Cables pass through the middle of a robot joint, inside a motor shaft that spins fast. This tube turns slowly with the joint's output and keeps the two apart. Datum: its front end, z = 0.

- Front: pressed into a 34.96 mm hole, z = 0 to 21.5.
- A lip seal for Ø35 at z = 53 to 57 turns round it at about 2,100 rpm, with grease on one side.
- Motor shaft: 36 mm bore, z = 58 to 168; no contact.
- Encoder ring: 34.98 mm bore, z = 168.5 to 172, which reads the output's angle.
- Ball bearing: 35 mm bore, z = 175.5 to 180.5; it supports the rear end.
- In one of the two joints a 30 mm shaft passes through the tube and must not touch it.
- 800 a year.

The front seat, seal, encoder ring and rear bearing all sit on 35 mm. So the tube stays one plain cylinder, 180.5 mm long, ground centreless from end to end, with no shoulders to turn.

The bore is 32 mm. That leaves 1 mm all round the 30 mm shaft and a wall of 1.5 mm, and the outside keeps 0.5 mm to the motor shaft.

The seal's lip rubs at π × 0.035 × 2,100 / 60 = 3.8 m/s, which would soon groove aluminium or soft steel. C45 can be induction hardened just at that track. The tube is rough-ground before hardening and finished after it, so that the last cut removes the distortion.

Drawn tube is the stock, faced and given 0.5 mm chamfers at both ends. They lead it into the press fit, but are too small for the seal. That comes on over the rear end, lip first, and its free lip measures about 34 mm, the same as the chamfer's small end (35 − 2 × 0.5). So a smooth, greased plug is set in the rear end for fitting: it tapers from 32 mm to just under 35 mm at the tube, spreads the lip before it meets the edge, and passes through the motor shaft's 36 mm bore.

CAD program (build123d, mm):

```python
"""Cable tube 40. Turns with the output, shields the cables from the motor shaft and brings the output's angle back to the encoder. It is ground from end to end."""

import math
from typing import NamedTuple
from build123d import *

LEAD_IN = 0.5


class Size:
    """One size of joint cartridge. Its z runs from the output face back to the drive board."""

    def __init__(s, number, **sizes):
        s.number = number
        s.__dict__.update(sizes)
        s.z_main_end = s.nose + s.main_w
        s.z_flange_back = s.z_main_end - 1.5
        s.z_torque = s.z_main_end - PILOT
        s.z_carrier = s.z_main_end + s.torque_flange
        s.z_seat = s.z_carrier + s.carrier_flange
        s.z_cup = s.z_main_end + s.plate_t
        s.z_spline = s.z_cup + s.cup_l
        s.z_gear_end = s.z_spline + s.spline_w
        s.z_web = s.z_gear_end + 1.5
        s.z_seal = s.z_web + 1
        s.z_washer = s.z_seal + SHAFT_SEAL_W + 0.3
        s.z_front_bearing = s.z_washer + WASHER_T
        s.z_motor = s.z_front_bearing + BALL_W - 1
        s.z_stack = s.z_motor + 1 + s.end_turn
        s.z_stack_end = s.z_stack + s.stack
        s.z_motor_end = s.z_stack_end + s.end_turn + 1
        s.z_carrier_end = s.z_motor_end + PILOT
        s.z_brake = s.z_carrier_end + BRAKE_SEAT_T
        s.z_rear_bearing = s.z_brake - BALL_W
        s.z_hub_end = s.z_brake + BRAKE_HUB_L
        s.z_brake_end = s.z_brake + s.brake_l
        s.z_ring = s.z_brake_end + 0.5
        s.z_shaft_end = s.z_brake_end + 4
        s.z_tracks = s.z_shaft_end + 4
        s.z_bracket = s.z_tracks + READ_GAP + READER_T
        s.z_board = s.z_bracket + BRACKET_T + SPACER_L
        s.z_tube_bearing = s.z_bracket - 0.5
        s.z_tube_end = s.z_tube_bearing + s.thin_w
        s.hub_d, s.rotor_bore, s.nut_thread, s.end_thread, s.end_d = s.shaft_d - 2, s.shaft_d + 6, s.shaft_d + 5, s.shaft_d - 3, s.shaft_d - 6
        s.inner_shoulder, s.outer_shoulder = s.shaft_d + 3.5, s.ball_d - 4
        s.shaft_bore, s.shaft_seal_d, s.tube_seal_d, s.seal_d = s.tube_d + 1, s.shaft_d + 7, s.tube_d + 10, s.flange_d + 10
        s.main_seat = s.main_d - round(s.main_d / 3000, 2)  # the aluminium keeps its hold on the steel ring until both are 30 K warmer
        s.torque_d = s.spline_d + 2 * s.torque_wall
        s.pillar_pcd, s.brake_pcd = (s.stator_d + s.motor_d) / 2, s.brake_d - 2 * s.small_screw - 1
        s.track_d, s.reader_d, s.gauge_lead_r = s.shaft_d + 14, s.shaft_d + 28, s.bell_bore / 2 - 1.7
        s.board = LARGE_BOARD if number > 25 else SMALL_BOARD


class Board(NamedTuple):
    name: str
    d: float
    bore: float
    pcd: float
    screw: float
    sink_d: float = 0  # the bracket's hub, which cools it
    pad: tuple = ()  # length, width and y of the thermal pad under its transistors
    grip_rise: float = 0  # how far the liner carries its grommet out, which lengthens the stretch of the bus that twists


LARGE_BOARD, SMALL_BOARD = Board("Large drive board", 112, 34, 102, 3, 74, (38, 12, 26)), Board("Small drive board", 82, 15, 73, 2.5, 40, (26, 10, 14), 12)
PILOT = 2
BALL_W = 7
SHAFT_SEAL_W = 4
WASHER_T = 1.2
BRAKE_SEAT_T = 8
BRAKE_HUB_L = 9
READ_GAP = 0.5
READER_T = 3.5
BRACKET_T = 3
SPACER_L = 5
SIZE_40 = Size(
    40, main_bore=120, main_d=150, main_w=16, nose=9, flange_d=130, clamp_pcd=108, clamp_screw=5, plate_t=4,
    pilot_d=72, link_pcd=100, link_screw=8, link_count=12, link_t=14, dowel=6, dowel_l=18,
    ring_d=180, ring_pcd=165, ring_screw=6, ring_count=12, small_screw=4,
    spline_d=135, spline_w=17, spline_pilot=110, spline_pcd=122, spline_screw=6, spline_count=16,
    cup_d=102, cup_l=34, boss_d=64, boss_t=5, boss_pcd=50, boss_screw=8, boss_count=10, boss_bore=38,
    torque_flange=5, torque_wall=3, torque_rim=10, window=16, carrier_flange=7, bell_bore=144, bell_d=150, motor_d=131,
    stator_d=115, rotor_d=74, stack=26, end_turn=7, shaft_d=45, ball_d=58, tube_d=35, tube_bore=32, brake_d=104, brake_l=18,
    thin_d=44, thin_w=5, pillar_af=10, motor_nm=6, brake_nm=6, grams=dict(gear=1700, main=720, motor=1430, brake=900, ball=40))


def corners_of(points):
    """For each point of a half section: where its corner begins and ends, its size, and the heading into it."""
    spots = [Vector(p[0] / 2, p[1]) for p in points]
    corners = []
    for k, (p, here) in enumerate(zip(points, spots)):
        size = p[2] if len(p) > 2 else 0
        back, on = (spots[k - 1] - here).normalized(), (spots[(k + 1) % len(spots)] - here).normalized()
        leg = size if size >= 0 else -size / math.tan(math.radians(back.get_angle(on)) / 2)
        corners.append((here + back * leg, here + on * leg, size, -back))
    return corners


def half_section(points):
    """The half section of a round piece, from (diameter, z) or (diameter, z, corner): a positive corner is a chamfer, a negative one a radius."""
    corners = corners_of(points)
    with BuildSketch(Plane.XZ) as sketch:
        with BuildLine():
            for (start, end, size, heading), following in zip(corners, corners[1:] + corners[:1]):
                if size > 0:
                    Line(start, end)
                elif size < 0:
                    TangentArc(start, end, tangent=heading)
                if (following[0] - end).length > 1e-6:
                    Line(end, following[0])
        make_face()
    return sketch.sketch


def ring_points(bore, d, z0, z1, edge=0):
    return [(bore, z0, edge), (d, z0, edge), (d, z1, edge), (bore, z1, edge)]


def finished(builder, holes=(), section=()):
    """The finished piece; it keeps its holes and its turned section for the programs."""
    piece = builder.part
    piece.holes, piece.section = list(holes), section
    return piece


s = SIZE_40
bore = s.tube_bore
d = s.tube_d
length = s.z_tube_end
edge = LEAD_IN

section = ring_points(bore, d, 0, length, edge)
with BuildPart() as sleeve:
    revolve(half_section(section))

result = finished(sleeve, section=section)
```
